A servo motor drives a robot's shoulder reducer from the far side of the turret. Your part holds the motor at the right distance and keeps the reducer's grease in.

Datum is the turret's face, on the shoulder axis. The turret has a 70 mm bore and four M6 threads on a 90 circle at 45°. Grease plugs with 14 mm heads sit 51 above and below the axis. The reducer's planet gears lie 21 to 29 inside the face.

The motor has an 80 mm square flange, a 70 mm pilot 3 high and four holes on the same 90 circle. Measured from its flange, a 30 mm hub on the shaft ends at 38.5, and the gear teeth beyond it end at 53.

The motor weighs 3.4 kg, hangs level and reacts 9.5 N m at its peak. 300 pieces a year.

Thickness comes first. The 30 mm hub must end before the planets, so at least 38.5 - 21 = 17.5 mm is needed. The teeth must still cover the planets, which allows 53 - 29 = 24 mm. I take 23: the hub clears by 5.5 and the teeth reach 1 past.

The outline is a square of 86 with 6 mm corners. It covers the motor's flange and stays 1 mm off the plug heads, whose inner edges are at 44.

A 3 mm spigot enters the turret, and a recess 3.5 deep takes the motor's pilot. The 40 mm bore passes the hub. Each face has an O-ring groove, 78.8 across outside, which leaves 2.3 mm to the screw holes. Four plain holes let the motor's screws run through into the turret, so no separate fixing is needed.

It is milled from 6061-T6 plate in two set-ups; a casting would still need every one of these faces cut.

The model, in build123d:

```python
"""Motor adapter."""

import math
from collections import namedtuple
from build123d import *

PITCH = {3: 0.5, 4: 0.7, 5: 0.8, 6: 1, 8: 1.25, 10: 1.5, 12: 1.75, 32: 1.5}
TAP_DRILL = {3: 2.5, 4: 3.3, 5: 4.2, 6: 5, 8: 6.8, 10: 8.5, 12: 10.2, 32: 30.5}
CLEARANCE = {3: 3.4, 4: 4.5, 5: 5.5, 6: 6.6, 8: 9, 10: 11}
POINT = 140  # drill point
LEAD_IN = 0.5
EDGE_BREAK = 0.5
PILOT_PLAY = 0.04
PORT_D, PORT_PITCH = 10, 1  # grease ports for DIN 908 plugs
CORD_GROOVE = (2.8, 1.5)
MOTOR_RING = 6  # a motor's O-ring is so much wider than its pilot, at the middle of the cord
Ring = namedtuple("Ring", "bore outer width")  # a bearing or a lip seal
Bolts = namedtuple("Bolts", "size across angles")  # screws on a bolt circle
Recess = namedtuple("Recess", "on d depth over fit boss spots", defaults=(0, 0, False, 0, ((0, 0),)))  # round cut: depth under its plane, and over it
Window = namedtuple("Window", "on w h r depth over", defaults=(0,))  # cut with four round corners
Holes = namedtuple("Holes", "on spots kind size depth over", defaults=(0,))
Rim = namedtuple("Rim", "on d")  # the broken edge of a round face
Arris = namedtuple("Arris", "on long")  # a straight broken edge, on its plane's x axis


def evenly(count, start=0):
    return tuple(start + 360 * k / count for k in range(count))


def polar(radius, angle):
    return radius * math.cos(math.radians(angle)), radius * math.sin(math.radians(angle))


def spots(circle):
    return tuple(polar(circle.across / 2, angle) for angle in circle.angles)


def top(z, x=0, y=0):
    return Plane((x, y, z), (1, 0, 0), (0, 0, 1))


def bottom(z, x=0, y=0):
    return Plane((x, y, z), (1, 0, 0), (0, 0, -1))


Motor = namedtuple("Motor", "frame pilot screws flange length stack cap shaft reach key brake seal")
BIG_MOTOR = Motor(80, 70, Bolts(6, 90, evenly(4, 45)), 10, 132, 52, 14, 19, 35, (6, 25), True, Ring(25, 35, 7))  # waist and shoulder
MOTOR_PILOT = 3
INPUT_BORE = 40
ADAPTER_W, ADAPTER_T, ADAPTER_R = 86, 23, 6
SPIGOT = 3


def turned(outline, axis=Axis.Z):
    """A solid of revolution from (radius, height) corners."""
    with BuildPart() as solid:
        with BuildSketch(Plane.XZ):
            Polygon(*outline, align=None)
        revolve(axis=axis)
    return solid.part


def drill_depth(holes):
    """How far a hole has its drill's full diameter."""
    return holes.depth + {"tap": 2.5 * PITCH.get(holes.size, 0), "blind port": 3 * PORT_PITCH, "ream": 1.5}.get(holes.kind, 0)


def point(d):
    return d / 2 / math.tan(math.radians(POINT / 2))


def cutter(feature):
    """What one spot of a machined feature takes away. Threads are plain, at the major diameter."""
    if isinstance(feature, Arris):
        with BuildPart() as vee:
            with BuildSketch(Plane.YZ):
                Polygon((0, -EDGE_BREAK), (2 * EDGE_BREAK, EDGE_BREAK), (-2 * EDGE_BREAK, EDGE_BREAK), align=None)
            extrude(amount=feature.long / 2, both=True)
        return vee.part
    if isinstance(feature, Rim):
        r = feature.d / 2
        return turned([(r - 2 * EDGE_BREAK, EDGE_BREAK), (r + EDGE_BREAK, -2 * EDGE_BREAK), (r + EDGE_BREAK, EDGE_BREAK)])
    over, deep = feature.over, -feature.depth
    if isinstance(feature, Window):
        with BuildPart() as window:
            with BuildSketch(top(deep)):
                if 2 * feature.r < feature.h:
                    RectangleRounded(feature.w, feature.h, feature.r)
                else:
                    SlotOverall(feature.w, feature.h)
            extrude(amount=over - deep)
        return window.part
    if isinstance(feature, Recess):
        r, inner = feature.d / 2, feature.boss / 2
        mouth = [(r, -LEAD_IN), (r + LEAD_IN, 0)] if feature.fit and not over else [(r, over)]
        return turned([(inner, deep), (r, deep), *mouth, (inner, over)])
    r = (CLEARANCE[feature.size] if feature.kind == "clear" else feature.size) / 2
    floor = [(0, deep), (r, deep)]
    if feature.kind in ("tap", "blind port", "ream"):
        drill, reach = {"tap": TAP_DRILL.get(feature.size), "blind port": PORT_D - PORT_PITCH, "ream": round(feature.size) - 0.2}[feature.kind], -drill_depth(feature)
        floor = [(0, reach - point(drill)), (drill / 2, reach), (drill / 2, deep), (r, deep)]
    if feature.kind == "drill":
        floor = [(0, deep - point(feature.size)), (r, deep)]
    return turned([*floor, (r, over), (0, over)])


def places(feature):
    return [feature.on.location * Pos(x, y) for x, y in getattr(feature, "spots", ((0, 0),))]


def machine(features):
    """Cuts recesses, windows and holes out of the part that is being built."""
    for feature in features.values():
        tool = cutter(feature)
        add([place * tool for place in places(feature)], mode=Mode.SUBTRACT)


def ring_groove(face, motor):
    """For the O-ring round a motor's pilot."""
    wide, deep = CORD_GROOVE
    return Recess(face, motor.pilot + MOTOR_RING + wide, deep, boss=motor.pilot + MOTOR_RING - wide)


def spigot(d):
    """A pilot that stands on z = 0, with its lead-in."""
    r = (d - PILOT_PLAY) / 2
    return turned([(0, 0), (r, 0), (r, SPIGOT - LEAD_IN), (r - LEAD_IN, SPIGOT), (0, SPIGOT)])


ADAPTER_CUTS = {
    "motor pilot": Recess(top(ADAPTER_T), BIG_MOTOR.pilot, MOTOR_PILOT + 0.5, fit=True),
    "motor's ring groove": ring_groove(top(ADAPTER_T), BIG_MOTOR),
    "turret's ring groove": ring_groove(bottom(0), BIG_MOTOR),
    "input bore": Recess(top(ADAPTER_T - MOTOR_PILOT - 0.5), INPUT_BORE, ADAPTER_T),
    "screw holes": Holes(top(ADAPTER_T), spots(BIG_MOTOR.screws), "clear", BIG_MOTOR.screws.size, ADAPTER_T),
}

with BuildPart() as adapter:
    with BuildSketch():
        RectangleRounded(ADAPTER_W, ADAPTER_W, ADAPTER_R)
    extrude(amount=ADAPTER_T)
    add(bottom(0) * spigot(BIG_MOTOR.pilot))
    machine(ADAPTER_CUTS)

result = adapter.part
```
